A small brushed motor lies on its side in a plastic gear case, and needs a plate on its face to hold it there. Take the motor's axis as datum.

The motor's face has a centring boss 10 mm across and 2 mm high, and two M2.5 threads, 3 mm deep, 8 mm either side of the axis. M2.5 x 4 screws are on the line. The case has a slot, open at the top, that widens from 1.31 mm at its floor to 1.5 mm under the lid, where a rib of the lid backs the plate. Its floor is 10 mm below the axis, the lid closes it 8 mm above, and its closed side is 16.05 mm out. The other side is free to 21 mm. On the motor's side of the slot, the 27.7 mm can lies between two walls of the case, with about 0.2 mm at each side.

The plate resists up to 23 mN m of motor torque and carries the 76 g motor, also when a parcel is dropped; a rib catches the motor's tail after 0.3 mm. It gets warm and slightly damp. Quantity: 100,000 a year.

Flat, pierced and needed by the hundred thousand: a stamping from galvanised strip. Steel keeps the screws tight where a warm plastic ear would creep, and the zinc is enough for the damp.

At 1.21 mm it slides into the slot with 0.1 mm of play at the floor and 0.3 mm under the lid. A 4 mm screw then reaches 2.8 mm into the motor, just short of the thread's end.

The blank is 32 x 17.9 mm with 1 mm corners. It fills the height between floor and lid with 0.05 mm at each edge, so its middle lies 1 mm below the motor's axis. The slot's closed side stops it one way; the other way, the motor's can meets the case's wall after about 0.2 mm.

A 10.1 mm hole centres the motor on its boss, and the screws pass through 2.8 mm holes. The web between them is 8 - 5.05 - 1.4 = 1.55 mm, more than the thickness, so it pierces cleanly.

CAD program (FreeCAD, mm):

```python
"""Motor plate."""

import FreeCAD as App
import Part
from FreeCAD import Vector

MOTOR_Z = 46
MOTOR_BOSS = 10
MOTOR_HOLES = 8
PLATE_W, PLATE_T = 32, 1.21
CASE_FLOOR_Z = 36
CASE_TOP_Z = 54
PLATE_H, PLATE_CORNER, PLATE_HOLES = CASE_TOP_Z - CASE_FLOOR_Z - 0.1, 1, [(0, MOTOR_BOSS + 0.1), (-MOTOR_HOLES, 2.8), (MOTOR_HOLES, 2.8)]
PLATE_DROP = MOTOR_Z - (CASE_TOP_Z + CASE_FLOOR_Z) / 2  # of the plate's middle below the motor's axis

plate = Part.makeBox(PLATE_W, PLATE_H, PLATE_T, Vector(-PLATE_W / 2, -PLATE_DROP - PLATE_H / 2, 0))
corners = [e for e in plate.Edges if e.BoundBox.ZLength > PLATE_T / 2]
plate = plate.makeFillet(PLATE_CORNER, corners)
for x, d in PLATE_HOLES:
    plate = plate.cut(Part.makeCylinder(d / 2, PLATE_T + 2, Vector(x, 0, -1)))

result = plate
Part.show(result)
```
